Between two like gears in a robot's wrist runs an idler that passes the drive from one to the other. Both have 29 teeth of module 1.5, and their axes are 43.5 mm from the idler's, on opposite sides. From the mounting plate their teeth stand 4 to 16 mm high. The idler turns on a sealed ball bearing, 15 × 28 × 7 mm, whose inner ring is fixed 8 to 15 mm above the plate on a stud with a 19 mm collar below it. A cover leaves a room 28 mm high and 60 mm wide. Each mesh carries up to 660 N, at some 2,500 rpm and in both directions, in grease. The bearing must not wander out of the gear. Plan for 1,500 a year.

A spacing of 43.5 mm at module 1.5 gives the idler 29 teeth too. An idler's tooth is pushed on one flank by its driver and on the other by its follower, so it bends both ways every turn. At 660 / (11 × 1.5 × 0.355) = 113 MPa case-hardened 16MnCr5 has plenty in hand. I turn and hob it, with each tooth 0.09 mm thinner: 0.03 mm for backlash and 0.06 mm to allow for the quench.

The bearing goes into the gear itself. It is pressed into a 27.99 mm seat against a 3 mm shoulder and locked by a circlip in a 29.4 mm groove. The shoulder's 24 mm hole clears the collar of the stud.

Shoulder, bearing, groove and a land outside it make the gear 13.5 mm wide. It stands from 5 to 18.5 mm above the plate, so 11 mm of face is in mesh. Over the groove 5.2 mm of steel remains below the tooth roots.

CAD program (FreeCAD, mm):

```python
"""Idler gear. z = 0 is its underside, 5 mm above the mounting plate."""

import math
import FreeCAD as App
import Part
from FreeCAD import Vector

EDGE = 0.5
PRESS = 0.01
BACKLASH = 0.02  # modules off the teeth of each gear and spline
QUENCH_GROWTH, RUN_OUT = 0.001, 0.06  # of the pitch radius; ovality and pilot play of each gear


def polar(r, angle):
    return Vector(r * math.cos(math.radians(angle)), r * math.sin(math.radians(angle)), 0)


# Involute teeth of 20 degrees between two heights, one of them on +x.
module, count, z0, z1 = 1.5, 29, 0, 13.5
tip = module * (count + 2)
root = module * (count - 2.5)

# What comes off each tooth: its backlash, and the allowance for a quench after the last cut.
radial_error = QUENCH_GROWTH * module * count / 2 + RUN_OUT
thinning = round(BACKLASH * module + 2 * math.tan(math.radians(20)) * radial_error, 2)

BEARINGS = {"6902": (15, 28, 7)}  # ISO 15
MITRE_BEARING_SEAT = BEARINGS["6902"][1] - PRESS
IDLER_BORE = 24
IDLER_SHOULDER, IDLER_GROOVE_D, IDLER_GROOVE_W = 3, 29.4, 1.3
IDLER_CLIP_Z = IDLER_SHOULDER + BEARINGS["6902"][2]

# Corners (diameter, z): up the outside, then down the bore.
IDLER = (
    (tip - 2 * EDGE, z0),
    (tip, z0 + EDGE),
    (tip, z1 - EDGE),
    (tip - 2 * EDGE, z1),
    (MITRE_BEARING_SEAT + 2 * EDGE, z1),
    (MITRE_BEARING_SEAT, z1 - EDGE),
    (MITRE_BEARING_SEAT, IDLER_CLIP_Z + IDLER_GROOVE_W),
    (IDLER_GROOVE_D, IDLER_CLIP_Z + IDLER_GROOVE_W),
    (IDLER_GROOVE_D, IDLER_CLIP_Z),
    (MITRE_BEARING_SEAT, IDLER_CLIP_Z),
    (MITRE_BEARING_SEAT, IDLER_SHOULDER),
    (IDLER_BORE + 2 * EDGE, IDLER_SHOULDER),
    (IDLER_BORE, IDLER_SHOULDER - EDGE),
    (IDLER_BORE, z0 + EDGE),
    (IDLER_BORE + 2 * EDGE, z0),
)


def turn(corners):
    """Revolves a turned shape, from -x so that its seam falls in a tooth space."""
    points = [Vector(-d / 2, 0, z) for d, z in corners]
    profile = Part.Face(Part.makePolygon(points + points[:1]))
    return profile.revolve(Vector(0, 0, 0), Vector(0, 0, 1), 360)


def half_tooth(r):
    """Half the angle that an involute tooth takes at the radius r."""
    pitch, pressure = module * count / 2, math.radians(20)
    here = math.acos(min(1, pitch * math.cos(pressure) / r))
    return math.degrees((math.pi * module / 2 - thinning) / (2 * pitch) + math.tan(pressure) - pressure - math.tan(here) + here)


def gear_face():
    """The outline of the teeth: below the base circle each flank is straight, above it an arc."""
    low, high = root / 2, tip / 2 + 0.05
    start = module * count / 2 * math.cos(math.radians(20))
    radii = [low, start, (start + high) / 2, high]
    edges = []
    for k in range(count):
        middle = 360 * k / count
        a = [polar(r, middle - half_tooth(r)) for r in radii]
        b = [polar(r, middle + half_tooth(r)) for r in radii]
        following = polar(low, 360 * ((k + 1) % count) / count - half_tooth(low))
        edges += [
            Part.makeLine(a[0], a[1]),
            Part.Arc(a[1], a[2], a[3]).toShape(),
            Part.makeLine(a[3], b[3]),
            Part.Arc(b[3], b[2], b[1]).toShape(),
            Part.makeLine(b[1], b[0]),
            Part.makeLine(b[0], following),
        ]
    return Part.Face(Part.Wire(edges))


# The toothed prism stands 1 mm proud of the blank at both ends.
teeth = gear_face().translated(Vector(0, 0, z0 - 1)).extrude(Vector(0, 0, z1 - z0 + 2))
gear = turn(IDLER).common(teeth)

result = gear
Part.show(result)
```
